- Cross wall that joins a carrier's front half to its rear half by a lengthwise pivot.
- Datum: y from the middle plane, z from the ground; mm.
- Pivot shaft: 50 neck through the wall at y 0, z 112. Its 85 flange seats on the inner face, with six M8 screws on a 68 circle.
- Twist stops: 20 mm pins on the gap face at y ±150, z 112, held by M8 screws from inside.
- Side plates, y 240 to 250, butt against the inner face. Each has M4 threads at z 55, 85, 115, 145 and 175.
- Floor top at z 38, M5 screws at y 0 and ±160, dowels at ±200; covers above z 202.5. The gap's cover lies on the gap face, with M6 screws at y ±85 and ±213, z 186.
- Loads: up to 120 N m of bending and 530 N at the pivot; 620 N up or down on each pin.
- Yearly need: 100.

All the load between the two halves passes through this wall, at the pivot and at two pins. I mill it from 12 mm 6061 plate. That thickness gives the M8 screws of the shaft's flange a full thread without nuts.

The wall keeps its thickness where it is loaded: round the pivot, in a 40 mm wide strip behind each pin, and along all edges. Between these, four pockets 112 mm high are cut from the gap side and leave a 4 mm web.

Each pin sits in a recess 20 mm wide and 3 deep, so the recess takes its side load and its screw holds it against tilting. The side plates' screws have sunk heads, because the cover lies flat on that face. The top edge has a 2 mm chamfer for the cover's bend, which has an inside radius of 1.5 mm. With a chamfer of only 1 mm, both its edges would run 0.09 mm into the sheet, and the cover couldn't lie flat.

The lower edge has three M5 threads for the floor, and two 4.3 mm sockets for its dowels.

The model, in FreeCAD:

```python
"""Front bulkhead."""

import math

import FreeCAD as App
import Part
from FreeCAD import Vector

HALF_WIDTH = 250
UNDERSIDE = 33
TOP = 204
SKIN = 1.5  # sheet of covers and brackets, and its inside bend radius
FLOOR_T, SIDE_T, BULKHEAD_T = 5, 10, 12
FLOOR_TOP = UNDERSIDE + FLOOR_T
FRAME_TOP = TOP - SKIN
EDGE_Y = HALF_WIDTH - SIDE_T / 2  # line of the screws in the side plates' edges
BAND_SCREW_Y, BAND_SCREW_Z = (-213, -85, 85, 213), 186
BULKHEAD_SCREW_Z, BULKHEAD_HEAD, BULKHEAD_SINK = (55, 85, 115, 145, 175), 7.8, 4.5
FLOOR_SCREW_Y = (-160, 0, 160)  # into the bulkhead
FLOOR_DOWEL_Y = (-200, 200)
DOWEL_SOCKET = (4.3, 7)  # two sockets take up 0.3 either way in their dowels' distance
POCKET_Z, POCKET_H, POCKET_R, POCKET_WEB = 114, 112, 10, 4  # lightening pockets
BULKHEAD_POCKETS = ((66, 130), (170, 230))
PIVOT_Z = 112
SHAFT_NECK = 50
SHAFT_PCD = 68
STOP_Y = 150
STOP_PIN_D = 20
STOP_SINK = 3
PITCH = {3: 0.5, 4: 0.7, 5: 0.8, 6: 1, 8: 1.25}
TAP_DRILL = {3: 2.5, 4: 3.3, 5: 4.2, 6: 5, 8: 6.8}
CLEAR = {3: 3.4, 4: 4.5, 5: 5.5, 6: 6.6, 8: 9}
LEAD_IN = 0.5
SIDES = (-1, 1)
THROUGH = BULKHEAD_T + 1
DOWN = Vector(0, 0, -1)
INWARD = Vector(0, 1, 0)  # from the floor up into the bulkhead


def bored(places, diameter, depth, way=DOWN):
    return [Part.makeCylinder(diameter / 2, depth, p, way) for p in places]


def counterbored(places, diameter, head, sink, depth=THROUGH, way=DOWN):
    holes = bored(places, diameter, depth, way)
    heads = bored(places, head, sink, way)
    return [hole.fuse(wide) for hole, wide in zip(holes, heads)]


def tapped(places, size, depth, way):
    """Blind threads, drilled three pitches deeper."""
    return counterbored(places, TAP_DRILL[size], size, depth, depth + 3 * PITCH[size], way)


def lead_in(piece, diameter):
    """Chamfers the round edges of that size."""
    edges = [e for e in piece.Edges
             if isinstance(e.Curve, Part.Circle) and abs(2 * e.Curve.Radius - diameter) < 0.001]
    return piece.makeChamfer(LEAD_IN, edges)


def pockets(spans, depth):
    cutters = []
    for first, last in spans:
        corner = Vector(min(first, last), POCKET_Z - POCKET_H / 2, -depth)
        box = Part.makeBox(abs(last - first), POCKET_H, depth, corner)
        upright = [e for e in box.Edges if abs(e.Vertexes[0].Z - e.Vertexes[1].Z) > 0.001]
        cutters.append(box.makeFillet(POCKET_R, upright))
    return cutters


def bulkhead(bore, pcd):
    """x across the chassis, y up, the face toward the gap on z = 0 and the plate below it."""
    plate = Part.makeBox(2 * HALF_WIDTH, FRAME_TOP - FLOOR_TOP, BULKHEAD_T,
                         Vector(-HALF_WIDTH, FLOOR_TOP, -BULKHEAD_T))
    angles = [math.radians(60 * i) for i in range(6)]
    circle = [Vector(pcd / 2 * math.cos(a), PIVOT_Z + pcd / 2 * math.sin(a), 0) for a in angles]
    holes = bored([Vector(0, PIVOT_Z, 0)], bore, THROUGH)
    holes += bored(circle, 8, THROUGH)
    holes += bored([Vector(y, BAND_SCREW_Z, 0) for y in BAND_SCREW_Y], 6, THROUGH)
    plate = plate.cut(holes)
    plate = lead_in(plate, bore)
    top_edge = [e for e in plate.Edges
                if all(abs(v.Y - FRAME_TOP) < 0.001 and abs(v.Z) < 0.001 for v in e.Vertexes)]
    plate = plate.makeChamfer(2, top_edge)  # clears the bend of the gap's cover

    cutters = pockets([(s * a, s * b) for s in SIDES for a, b in BULKHEAD_POCKETS], BULKHEAD_T - POCKET_WEB)
    cutters += counterbored([Vector(s * EDGE_Y, z, 0) for s in SIDES for z in BULKHEAD_SCREW_Z],
                            CLEAR[4], BULKHEAD_HEAD, BULKHEAD_SINK)
    cutters += tapped([Vector(y, FLOOR_TOP, -BULKHEAD_T / 2) for y in FLOOR_SCREW_Y], 5, 13, INWARD)
    cutters += bored([Vector(y, FLOOR_TOP, -BULKHEAD_T / 2) for y in FLOOR_DOWEL_Y], *DOWEL_SOCKET, INWARD)
    return plate.cut(cutters)


plate = bulkhead(SHAFT_NECK, SHAFT_PCD)
plate = plate.cut(counterbored([Vector(s * STOP_Y, PIVOT_Z, 0) for s in SIDES], CLEAR[8], STOP_PIN_D, STOP_SINK))

result = plate
Part.show(result)
```
